A small servo motor drives a greased strain wave reducer directly, inside the wrist of a welding arm. One piece is needed between them. Datum: the reducer's back face; mm.

- Reducer: 55 outside, rear bore 24, six M3 screws on a 49 circle that come through it from the front and need threads here.
- Its input bore ends 14 inside the back face. The motor's shaft, 8 across and 20 long, must reach that floor.
- Motor: 40 square, pilot 30 × 2.5, clearance holes for M4 on a 46 circle, 340 g.
- The whole drive slides into a 55 bore.
- The reducer's grease must not reach the motor, at up to 5,000 rpm.
- Motor torque passed on: 0.24 N m.
- 300 a year.

The shaft fixes the thickness: 20 − 14 = 6 mm. Within that the disc must centre both units, hold both sets of screws and seal the grease. It is turned from 6061 bar, since all the fits are round and share one axis.

A 2 mm spigot of 23.97 mm enters the reducer, and a 30 mm recess takes the motor's pilot. The outside is 54.6 mm, so the disc slides in the 55 mm bore and leaves the centring to the reducer.

Two M4 threads on opposite corners hold the motor. At 0.24 N m each carries about 5 N, so four are not needed.

The spigot also makes room for a lip seal of 8 × 14 × 4 mm on the shaft, which runs at 2.1 m/s. An O-ring of 1.5 mm cord lies in a groove 1.1 mm deep on the reducer's side, squeezed by 27%.

CAD program (build123d, mm):

```python
"""J6 motor adapter."""

import math
from typing import NamedTuple
from build123d import *

UPPER_ARM = 250
FOREARM = 250
J2_AT, J3_AT, J5_AT = (0, 0), (0, UPPER_ARM), (FOREARM, 0)
DRAFT = 1  # flat faces of the castings fall by so many degrees from the parting
LEAD_IN = 0.5
PILOT_PLAY = 0.03
ADAPTER_T = 6
ADAPTER_BORE = 12
SHAFT_SEAL = (8, 14, 4)


class Servo(NamedTuple):
    watts: int
    frame: float
    corner: float
    pilot_d: float
    pcd: float
    set_screw: float
    shaft_d: float
    stator: float
    brake: float
    encoder: float
    grams: int


class Tooth(NamedTuple):
    """The pitch line's height over the tips, the pulley's groove with its rounded tips, and the belt's tooth and back."""
    pitch_line: float
    root_r: float
    depth: float
    tip_r: float
    wide: float
    high: float
    back: float


class Pulley(NamedTuple):
    """An HTD pulley for a belt of that pitch and width. flanges: the thickness of the one next to the shaft's shoulder, and of the far one."""
    pitch: int
    teeth: int
    belt: float
    bore: float
    flanges: tuple
    hub_d: float = 0
    hub: float = 0

    @property
    def pitch_d(self):
        return self.pitch * self.teeth / math.pi

    @property
    def tip_d(self):
        return round(self.pitch_d - 2 * HTD[self.pitch].pitch_line, 2)


CUP_D = 55
CUP_PCD = 49
CUP_BACK_D = 24
BIG = Servo(400, 60, 9, 50, 70, 4, 14, 72, 30, 24, 1650)
MID = Servo(150, 40, 5, 30, 46, 3, 8, 62, 28, 20, 750)
SMALL = Servo(50, 40, 5, 30, 46, 3, 8, 42, 28, 20, 530)
SERVO = {1: BIG, 2: BIG, 3: MID, 4: SMALL, 5: SMALL, 6: SMALL._replace(brake=0, grams=340)}
MOTOR_PILOT = 2.5
HTD = {5: Tooth(0.57, 1.6, 2.2, 0.5, 3.05, 2.1, 1.7), 3: Tooth(0.38, 1.05, 1.3, 0.25, 1.8, 1.2, 1.2)}  # ISO 13050, H5M and H3M
DRIVEN = {1: Pulley(5, 30, 9, 30, (0, 4), 42, 7), 2: Pulley(5, 20, 9, 10, (1.5, 0)), 3: Pulley(3, 24, 9, 8, (1.5, 0)),
          4: Pulley(3, 32, 6, 20, (1.5, 0), 30, 6), 5: Pulley(3, 24, 6, 8, (0, 1.5))}
DRIVER = {1: Pulley(5, 24, 9, 14, (1, 1), 24, 6), 2: Pulley(5, 20, 9, 14, (1, 1), 24, 6), 3: Pulley(3, 24, 9, 8, (1, 1), 16, 6),
          4: Pulley(3, 20, 6, 8, (1, 1), 16, 6), 5: Pulley(3, 24, 6, 8, (1, 0), 16, 6)}
BELT_LENGTH = {1: 325, 2: 300, 3: 300, 4: 213, 5: 270}
BELT_WAY = {1: 180, 2: 120.5, 3: 257.5, 4: 90, 5: 180}  # from the joint to its motor
ADD = Mode.ADD
CUT = Mode.SUBTRACT
WAY = {"x": Vector(1, 0, 0), "y": Vector(0, 1, 0), "z": Vector(0, 0, 1)}
PITCH = {2.5: 0.45, 3: 0.5, 4: 0.7, 5: 0.8, 6: 1, 8: 1.25, 10: 1.5}
TAP_DRILL = {2.5: 2.05, 3: 2.5, 4: 3.3, 5: 4.2, 6: 5, 8: 6.8, 10: 8.5}
DRILL_POINT = 140


def point(axis, level, at):
    return Vector({"x": (level, *at), "y": (at[0], level, at[1]), "z": (*at, level)}[axis])


def facing(axis, level, way, at=(0, 0), turn=0):
    """A place whose own z points along way * axis, and whose own x is turned from the sketch's first direction."""
    return Location(Plane(point(axis, level, at), x_dir=point(axis, 0, polar(1, turn)), z_dir=WAY[axis] * way))


def polar(r, angle, about=(0, 0)):
    return about[0] + r * math.cos(math.radians(angle)), about[1] + r * math.sin(math.radians(angle))


def circle_of(pcd, count, about=(0, 0), start=None):
    """A bolt circle; unless told otherwise, its holes straddle the first axis."""
    return [polar(pcd / 2, (180 / count if start is None else start) + 360 * k / count, about) for k in range(count)]


def bearing_to(p, q):
    return math.degrees(math.atan2(q[1] - p[1], q[0] - p[0]))


def rise(length, angle=DRAFT):
    return length * math.tan(math.radians(angle))


def figure(corners, r=0):
    """A polygon with corners of radius r; a third number gives one corner its own."""
    turning = sum(p[0] * q[1] - q[0] * p[1] for p, q in zip(corners, [*corners[1:], corners[0]]))
    with BuildSketch() as s:
        Polygon(*[c[:2] for c in (corners if turning > 0 else corners[::-1])], align=None)
        for c in corners:
            if radius := c[2] if len(c) > 2 else r:
                fillet(s.vertices().sort_by_distance((*c[:2], 0))[0], radius)
    return s.sketch


def turned(profile, mode=ADD):
    """Revolves corners (radius, z) about z."""
    revolve((Plane.XZ * figure(profile)).faces(), Axis.Z, mode=mode)


class Holes(NamedTuple):
    """Holes that enter the face at level along way * axis. kind: drill, tap or ream; sunk: a counterbore's diameter and depth."""
    axis: str
    level: float
    way: int
    at: list
    kind: str
    d: float
    depth: float
    through: bool = False
    sunk: tuple = ()

    @property
    def drill_d(self):
        return {"drill": self.d, "tap": TAP_DRILL.get(self.d), "ream": round(self.d - 0.2, 1)}[self.kind]

    @property
    def drill_depth(self):
        """To the end of the drill's full diameter."""
        return self.depth + (0 if self.through or self.kind == "drill" else 2 * PITCH[self.d] if self.kind == "tap" else 1)

    @property
    def tip(self):
        return rise(self.drill_d / 2, 90 - DRILL_POINT / 2)

    def threads(self):
        return [{"male": False, "d": self.d, "pitch": PITCH[self.d], "from": list(point(self.axis, self.level, a)),
                 "to": list(point(self.axis, self.level + self.way * self.depth, a))} for a in self.at]


def drill(*patterns):
    for h in patterns:
        r, pilot = h.d / 2, h.drill_d / 2
        mouth = [(h.sunk[0] / 2, -0.5), (h.sunk[0] / 2, h.sunk[1]), (r, h.sunk[1])] if h.sunk else [(r, -0.5)]
        blind = [(r, h.depth), (pilot, h.depth), (pilot, h.drill_depth), (0, h.drill_depth + h.tip)]
        end = [(r, h.depth + 0.5), (0, h.depth + 0.5)] if h.through else blind
        with BuildPart() as hole:
            turned(list(dict.fromkeys([(0, -0.5), *mouth, *end])))
        add([facing(h.axis, h.level, h.way, a) * hole.part for a in h.at], mode=CUT)


def belt_centres(j):
    """The centre distance that the stock belt gives."""
    big, small = DRIVEN[j].pitch_d, DRIVER[j].pitch_d
    b = BELT_LENGTH[j] - math.pi * (big + small) / 2
    return (b + math.sqrt(b * b - 2 * (big - small) ** 2)) / 4


JOINT_AT = {1: (0, 0), 2: J2_AT, 3: J3_AT, 4: (0, 0), 5: J5_AT, 6: (0, 0)}
MOTOR_AT = {**{j: polar(belt_centres(j), BELT_WAY[j], JOINT_AT[j]) for j in BELT_WAY}, 6: (0, 0)}


def motor_screws(j):
    """The holes of the motor's face that are used, in the sketch of its plate."""
    corners = circle_of(SERVO[j].pcd, 4, MOTOR_AT[j])
    return {1: corners, 2: [corners[k] for k in (0, 1, 3)], 3: corners[1::2]}.get(j, corners[::2])


def chamfered(corners):
    """A corner with a third number is broken by so much."""
    out = []
    for before, c, after in zip([corners[-1], *corners], corners, [*corners[1:], corners[0]]):
        out += [tuple(round(v, 3) for v in polar(c[2], bearing_to(c, n), c)) for n in (before, after)] if len(c) > 2 else [c]
    return out


ADAPTER_SPIGOT, ADAPTER_SEAL = 2, (32, 1.5, 1.1, 2)  # O-ring bore and cord; groove depth and width
ADAPTER_HOLES = {"reducer": Holes("z", 0, 1, circle_of(CUP_PCD, 6), "tap", 3, ADAPTER_T, True),
                 "motor": Holes("z", 0, 1, motor_screws(6), "tap", 4, ADAPTER_T, True)}


def adapter_profile():
    # Between the J6 motor and its reducer; z = 0 lies on the reducer's back
    r, spigot, pilot = CUP_D / 2 - 0.2, (CUP_BACK_D - PILOT_PLAY) / 2, SMALL.pilot_d / 2
    hole, floor, seat, shoulder = ADAPTER_BORE / 2, ADAPTER_T - MOTOR_PILOT - 0.5, SHAFT_SEAL[1] / 2, SHAFT_SEAL[2] - ADAPTER_SPIGOT
    return chamfered([(seat, -ADAPTER_SPIGOT, LEAD_IN), (spigot, -ADAPTER_SPIGOT, 0.3), (spigot, 0), (r, 0, 0.3), (r, ADAPTER_T, 0.3),
                      (pilot, ADAPTER_T, 0.3), (pilot, floor), (hole, floor), (hole, shoulder), (seat, shoulder)])


bore_d, _, deep, wide = ADAPTER_SEAL
with BuildPart() as p:
    turned(adapter_profile())
    turned([(bore_d / 2, 0), (bore_d / 2 + wide, 0), (bore_d / 2 + wide, deep), (bore_d / 2, deep)], CUT)
    drill(*ADAPTER_HOLES.values())

result = p.part
```
